This is the crossbar of a two-armed robot: it sits on the pillar and carries an arm at each end. Take the pillar's axis and its top face as datum. The pillar's head is 159 mm across, with a 50 mm cable hole, six M10 threads on a 92 mm circle (the first on the crossbar's long axis) and a 6 mm dowel 66 mm behind the middle. Each arm bolts to a steel plate 180 mm wide that faces outward and 45 degrees down. The plates' back faces cross the height of 50 mm at 224 mm either side of the axis, and their upper edges end at 100 mm. They are joined to the crossbar for good. A lid lies on top, held by M5 screws at 60 mm left and right, and 50 mm ahead, 34 and 66 mm behind. Fitters must reach the M10 screws and the cables. Each arm twists its end with up to 350 N m. Yearly need: 20.

Twist is the main load, so I want a closed section: a 180 x 100 mm box tube with a 6 mm wall, in S235 for welding. It is as wide as the arm plates and ends flush with their upper edges. The twist gives 350,000 / (2 x 174 x 94 x 6) = 1.8 MPa in the plain section. The hatch opens the box, and there the two side walls carry the twist as a pair of opposite forces, 350,000 / 174 = 2,010 N each. Over half the hatch's length that bends a 100 x 6 mm wall with 2,010 x 58 / 10,000 = 12 MPa. S235 yields at 235 MPa, so there is plenty left for openings.

Sawing both ends at 45 degrees lets the plates lie straight on the cuts. The tube is 548 mm long at the top and 348 mm at the bottom.

The rest is milled. A 116 mm hatch in the top clears the six M10 heads, which span 108 mm, so a key goes straight down on them. The floor has a 50 mm cable hole, six 11 mm screw holes and a 6.2 mm hole for the dowel. Six M5 threads for the lid go through the 6 mm top wall.

The part in CadQuery (millimetres):

```python
"""Beam. The origin lies on the pillar's axis at the beam's mid-height, 50 mm above the pillar's top face; X runs along the beam, +Y points behind."""

import math
import cadquery as cq

CLEAR = {2.5: 2.9, 3: 3.4, 4: 4.5, 5: 5.5, 6: 6.6, 8: 9, 10: 11, 12: 13.5}
HEAD_PCD, HEAD_SCREWS, HEAD_BORE, HEAD_PIN_R = 92, 6, 50, 66
BEAM_TOP, BEAM_H, BEAM_W, BEAM_R = 1422, 100, 180, 9
BEAM_WALL, HATCH_D = 6, 116
SHOULDER_X, SHOULDER_Z, SHOULDER_SLOPE = 239, 1346, 45  # middle of the face where the arm couples on, 14 mm in front of its plate, and the slope; BEAM_TOP and SHOULDER_Z are heights above the floor
SHOULDER_T = 15
MOUNT_T = 14
LID_SCREW_X = 60
LID_SCREW_Y = (-50, 34, 66)
SLOPE = math.radians(SHOULDER_SLOPE)
BEAM_HALF = SHOULDER_X + (BEAM_TOP - BEAM_H / 2 - SHOULDER_Z) * math.tan(SLOPE) - (MOUNT_T + SHOULDER_T) / math.cos(SLOPE)

HEAD_PIN = [(0, HEAD_PIN_R)]
LID_SCREWS = [(side * LID_SCREW_X, y) for y in LID_SCREW_Y for side in (-1, 1)]

lean = BEAM_H / 2 * math.tan(SLOPE)
length = 2 * (BEAM_HALF + BEAM_H)

inside = (
    cq.Workplane("XY")
    .box(length, BEAM_W - 2 * BEAM_WALL, BEAM_H - 2 * BEAM_WALL)
    .edges("|X")
    .fillet(BEAM_R - BEAM_WALL)
)
ends = (
    cq.Workplane("XZ")
    .polyline([
        (-BEAM_HALF + 2 * lean, -BEAM_H),
        (BEAM_HALF - 2 * lean, -BEAM_H),
        (BEAM_HALF + 2 * lean, BEAM_H),
        (-BEAM_HALF - 2 * lean, BEAM_H),
    ])
    .close()
    .extrude(BEAM_W, both=True)
)
top_holes = (
    cq.Workplane("XY")
    .circle(HATCH_D / 2)
    .pushPoints(LID_SCREWS)
    .circle(5 / 2)
    .extrude(BEAM_H)
)
floor_holes = (
    cq.Workplane("XY")
    .circle(HEAD_BORE / 2)
    .polarArray(HEAD_PCD / 2, 0, 360, HEAD_SCREWS)
    .circle(CLEAR[10] / 2)
    .pushPoints(HEAD_PIN)
    .circle(6.2 / 2)
    .extrude(-BEAM_H)
)

result = (
    cq.Workplane("XY")
    .box(length, BEAM_W, BEAM_H)
    .edges("|X")
    .fillet(BEAM_R)
    .cut(inside)
    .intersect(ends)
    .cut(top_holes)
    .cut(floor_holes)
)
```
